- Carries one end of a tube furnace that stands on a gas cabinet. It lies under the cabinet's 1.9 mm sheet top.
- Datum: middle of the top's upper face, x along the cabinet, y to the rear.
- Two furnace feet, Ø20, stand on the sheet at x = 260, y = ±160.
- Frame tubes 47.6 mm square run along the front and rear edges, tight under the sheet. Their inner faces lie at y = ±253.4.
- A hold-down screw for the furnace comes up through the sheet at x = 200, y = -160. It is fitted from below and needs 15 mm free round its axis.
- The furnace weighs an estimated 48 kg. A push on its open lid can put all of that on the two rear feet: 48 × 9.81 / 2 = 235 N on this part. A harder push adds the pull of the hold-down screws.
- Dry laboratory air. 200 a year.

The feet must stand on the frame, not on 1.9 mm sheet, so a straight tube runs directly under both of them, centred on x = 260.

- **Stock:** S235 square tube, 47.6 mm with a 1.5 mm wall. It is as deep as the edge tubes, so all of them touch the sheet together.
- **Length:** 506.8 mm, which fills the space between the edge tubes. Their sides are flat, so two square saw cuts are enough before welding. Powder coating follows on the whole frame.
- **Strength:** 235 N acts 93.4 mm from one end. That gives 235 × 93.4 × 413.4 / 506.8 = 17,900 N mm, and over a section modulus of 4,050 mm³ about 4 MPa. Even several times that is little for S235, so the depth follows from the frame, not from the load.
- **Screw access:** the tube's side stays 36 mm from the hold-down screw's axis, so a key reaches it from below.

The model, in FreeCAD:

```python
"""Cross bearer, drawn along z from one end, with its axis at x = y = 0.

In the cabinet it lies along y at x = 260, its axis 25.7 under the top's upper face.
"""

import FreeCAD as App
import Part
from FreeCAD import Vector

BOX_WALL, BOX_R = 1.5, 2  # frame tubes
GAS_D = 610
BEARER = 47.625
BEARER_IN = 4  # clears the bends of the top


def brick(w, h, z0, z1, r):
    box = Part.makeBox(w, h, z1 - z0, Vector(-w / 2, -h / 2, z0))
    upright = [e for e in box.Edges if abs(e.Vertexes[0].Z - e.Vertexes[1].Z) > 0.001]
    return box.makeFillet(r, upright)


w = BEARER
h = BEARER
length = GAS_D - 2 * (BEARER_IN + BEARER)

outer = brick(w, h, 0, length, r=BOX_R)
inner = brick(w - 2 * BOX_WALL, h - 2 * BOX_WALL, 0, length, r=BOX_R - BOX_WALL)

result = outer.cut(inner)
Part.show(result)
```
